Please design the foot of a pipette-tip box. It widens the box's stance and must come off by hand for cleaning, at 15 N a side or less.

Datum: the plane of the tub's soles, at the box's centre. The tub stands on four corner feet. At 2.5 mm up they span x = 43.8 to 58.0 and y = 27.3 to 40.5, mirrored to each corner. The tub's floor is 2.8 mm up, with a 3.5 mm sprue stub at the centre, level with the soles. Each long side, at y = ±39.0, has a groove 16 mm long and 0.85 mm deep, from 3.2 to 4.9 mm up, with its lower face at 45°.

Boxes stack: the lid below has pips 5.5 mm across and 0.8 mm high at x = ±49, y = ±33.

The feet bring down 312 N. Steam at 121 °C must leave no puddles. Stay within 150 x 115 mm, with the bench at most 5 mm below the soles. We need 500,000 a year.

Steam, hand-release snaps and half a million pieces point to injection-moulded PP. I make a ribbed plinth of 135 x 100 mm with a 1.5 mm skin, open below so that two plates can mould it.

The feet stand in pockets 2.5 mm deep with 0.3 mm of play. Under each pocket a through socket, 6.1 mm at its mouth, drains it and takes the pip of the box below. A fifth socket clears the sprue stub.

The retaining lips need spring travel in very little height. A plain upright tongue would be short and stiff, so each lip rides on two U-shaped straps, 6 mm wide and 1 mm thick, that dip to 0.4 mm off the bench and come up again. The barb enters the groove by 0.6 mm and rests unloaded. It is ramped at 45° both ways, so the tub presses in and pulls out. I expect about 10 N a side, to be tested.

CAD program (CadQuery, mm):

```python
"""Base. z runs up from the bench; the soles of the tub, here called the body, stand at z = 3."""

import cadquery as cq
from math import radians, tan

box_l = 118.6
box_w = 83.6
rib_draft = 0.5
base_l, base_w, base_h, base_r, base_wall, base_draft = 135, 100, 5.5, 10, 1.5, 2
pocket_depth, pocket_play = 2.5, 0.3
lip_l, lip_end_y, lip_mid_y, lip_h, lip_drop = 29, 41.6, 44, 2.2, 0.8
strap_w, strap_t, strap_root_y, strap_z, strap_lean = 6, 1, 35.8, 0.4, 0.25
clip_l, clip_snap, clip_play, clip_slope = 15, 0.6, 0.25, 45
base_rib, base_ribs_x, socket_play = 1, (-25, 25), 0.3
body_h, body_draft = 75.5, 1
foot_x = 44
foot_y = 27.5
foot_h = 2.8
foot_draft = 5
panel_sunk = 1.5
groove_z = 0.4
slit = 1
pip_x = 49
pip_y = 33
pip_d = 5.5
rim_z = base_h - pocket_depth + body_h
floor_z = foot_h - body_h  # underside of the body's floor, from the rim
panel_foot_y = box_w / 2 - panel_sunk + floor_z * tan(radians(body_draft))
clip_y = panel_foot_y + clip_play  # back of the base's lip
strap_gap = [(clip_y, base_h), (clip_y - strap_lean, strap_z + strap_t, 0.5), (strap_root_y + strap_lean, strap_z + strap_t, 0.5), (strap_root_y, base_h)]


def bar(section, length):
    """A section drawn out along x; its corners are (y, z), or (y, z, radius) where they are round."""
    part = cq.Workplane("YZ").polyline([corner[:2] for corner in section]).close().extrude(length / 2, both=True)
    for y, z, radius in (corner for corner in section if len(corner) == 3):
        part = part.edges(cq.selectors.NearestToPointSelector((0, y, z))).fillet(radius)
    return part


def bow(z, length, back_y, end_y, mid_y):
    """A plan at height z that is straight at the back and bowed outward, on the +y side."""
    return (
        cq.Workplane("XY", origin=(0, 0, z))
        .moveTo(-length / 2, end_y)
        .lineTo(-length / 2, back_y)
        .lineTo(length / 2, back_y)
        .lineTo(length / 2, end_y)
        .threePointArc((0, mid_y), (-length / 2, end_y))
        .close()
    )


def base_shape(inset):
    """The plinth with its four pockets: the outside, or the room under it."""
    play, shrink = pocket_play + inset, (rim_z - base_h) * tan(radians(body_draft))
    x0, y0 = (inner - pocket_depth * tan(radians(foot_draft)) - play for inner in (foot_x, foot_y))
    x1, y1 = box_l / 2 - shrink + play, box_w / 2 - shrink + play
    plan = cq.Sketch().rect(base_l - 2 * inset, base_w - 2 * inset).vertices().fillet(base_r - inset)
    pocket_plan = (
        cq.Sketch()
        .rarray(x0 + x1, y0 + y1, 2, 2)
        .rect(x1 - x0, y1 - y0)
        .reset()
        .vertices()
        .fillet(0.5 + inset)
    )
    pockets = (
        cq.Workplane("XY", origin=(0, 0, base_h - inset))
        .placeSketch(pocket_plan)
        .extrude(-pocket_depth, taper=base_draft)
    )
    return (
        cq.Workplane("XY")
        .placeSketch(plan)
        .extrude(base_h - inset, taper=base_draft)
        .faces(">Z")
        .edges()
        .fillet(0.5)
        .cut(pockets)
    )


def base_clip():
    """The rear lip, sprung on two U-shaped straps. Its barb is ramped both ways, so the body pulls off by hand."""
    top, nose, front = base_h + lip_h, clip_y - clip_play - clip_snap, clip_y + strap_t
    under = rim_z + floor_z + groove_z + 0.1  # just over the edge of the body's groove
    nose_z, root_z = (under + run * tan(radians(clip_slope)) for run in (clip_snap, -clip_play))
    back = strap_root_y - strap_t
    strap = [(back, base_h), (back + strap_lean, strap_z, 1.5), (front - strap_lean, strap_z, 1.5), (front, base_h), *strap_gap]
    barb = [(clip_y, root_z), (nose, nose_z), (nose, nose_z + 0.1), (clip_y - 0.15, top), (clip_y, top)]
    slope = [(clip_y, base_h - lip_drop), (lip_mid_y, base_h - lip_drop), (lip_mid_y, base_h), (lip_end_y, top), (clip_y, top)]
    straps = (
        cq.Workplane("XY", origin=(0, 0, base_h))
        .rarray(lip_l - strap_w, 1, 2, 1)
        .rect(strap_w, base_l)
        .extrude(-base_h, taper=rib_draft)
        .intersect(bar(strap, 2 * lip_l))
    )
    return (
        bow(base_h - lip_drop, lip_l, clip_y, lip_end_y, lip_mid_y - 0.05)
        .extrude(lip_h + lip_drop)
        .intersect(bar(slope, lip_l))
        .union(bar(barb, clip_l))
        .union(straps)
    )


# Under the pockets they take the pips of the box below, and drain; the middle one clears the body's sprue.
sockets = [(0, 0), (-pip_x, -pip_y), (-pip_x, pip_y), (pip_x, -pip_y), (pip_x, pip_y)]

under, socket_r = base_h - base_wall, pip_d / 2 + socket_play
ribs_x = (
    cq.Workplane("XY", origin=(0, 0, under))
    .pushPoints([(x, 0) for x in (-pip_x, *base_ribs_x, pip_x)])
    .rect(base_rib, base_w)
    .extrude(-under, taper=rib_draft)
)
ribs_y = (
    cq.Workplane("XY", origin=(0, 0, under))
    .pushPoints([(0, y) for y in (-pip_y, 0, pip_y)])
    .rect(base_l, base_rib)
    .extrude(-under, taper=rib_draft)
)
socket_walls = cq.Workplane("XY").pushPoints(sockets).circle(socket_r + base_rib).extrude(under, taper=-1)
room = base_shape(base_wall).cut(ribs_x).cut(ribs_y).cut(socket_walls)

socket_holes = cq.Workplane("XY").pushPoints(sockets).circle(socket_r).extrude(base_h, taper=1)
base = base_shape(0).cut(room).cut(socket_holes)

opening = bow(under, lip_l + 2 * slit, strap_root_y, lip_end_y + slit, lip_mid_y + slit).extrude(base_wall)
clip = base_clip()
for angle in (0, 180):  # the rear lip is like the front one
    base = base.cut(opening.rotate((0, 0, 0), (0, 0, 1), angle))
    base = base.union(clip.rotate((0, 0, 0), (0, 0, 1), angle))

result = base
```
